A turn counter senses a small magnet on the end of a motor's shaft. Design the piece that joins the magnet to the shaft; 3,000 a year are needed.

- Datum: the shoulder at the foot of the shaft's end stub, z = 0, z outwards. The stub is 8 mm across and 4.5 mm long; the shoulder is 12 mm across.
- A nut, 18 mm across flats, ends 0.7 mm below the shoulder.
- The magnet is a disc, 12 mm across and 3 mm thick, magnetised across its diameter. Its outer face belongs at z = 8.
- The sensor board's surface is at z = 9, and nothing may touch it. The shaft can move 0.18 mm endways.
- Steel near the magnet would distort its field.
- 5,000 rpm, air round it up to about 125 °C. No measurable load.

The magnet's field must reach the sensors undisturbed, so brass is the choice, and it turns quickly from bar. One clamping makes the bore and the pocket, which keeps the magnet central on the shaft.

The carrier is a small cup, 16 mm across and 8 mm long. One end has an 8.06 mm bore for the stub, with room for a film of glue. The other has a pocket of 12.1 mm, as deep as the magnet. The magnet ends flush with the rim, 1 mm from the board, which covers the shaft's 0.18 mm of end movement.

The pocket's floor lies at 5 mm, half a millimetre beyond the stub. The magnet therefore rests on brass and not on the steel end, whose height may vary. About 2 mm of wall surrounds the magnet and keeps it from flying sideways. A round pocket can't stop a round disc from turning, which would upset the count, or from coming out against the board. The magnet is therefore glued in as well, and the 0.05 mm left all round it takes the film. Chamfers of 0.5 mm lead both parts in.

The part in build123d (millimetres):

```python
"""Magnet carrier."""

from build123d import *

LEAD_IN = 0.5
STUB_D = 8
CARRIER_D, CARRIER_L, GLUE_PLAY = 16, 8, 0.06
COUNTER_MAGNET = (12, 3)


def half_section(*corners):
    """A section to revolve about z: corners (r, z), or (r, z, radius) where one is rounded."""
    with BuildSketch(Plane.XZ) as sketch:
        Polygon(*[c[:2] for c in corners], align=None)
        for r, z, radius in (c for c in corners if len(c) > 2):
            fillet(sketch.vertices().sort_by_distance((r, z, 0))[0], radius)
    return sketch.sketch


bore, pocket, r, e = (STUB_D + GLUE_PLAY) / 2, COUNTER_MAGNET[0] / 2 + 0.05, CARRIER_D / 2, LEAD_IN
floor = CARRIER_L - COUNTER_MAGNET[1]
with BuildPart() as carrier:
    revolve(half_section((bore + e, 0), (r - e, 0), (r, e), (r, CARRIER_L - e), (r - e, CARRIER_L), (pocket + e, CARRIER_L), (pocket, CARRIER_L - e), (pocket, floor), (bore, floor), (bore, e)), Axis.Z)

result = carrier.part
```
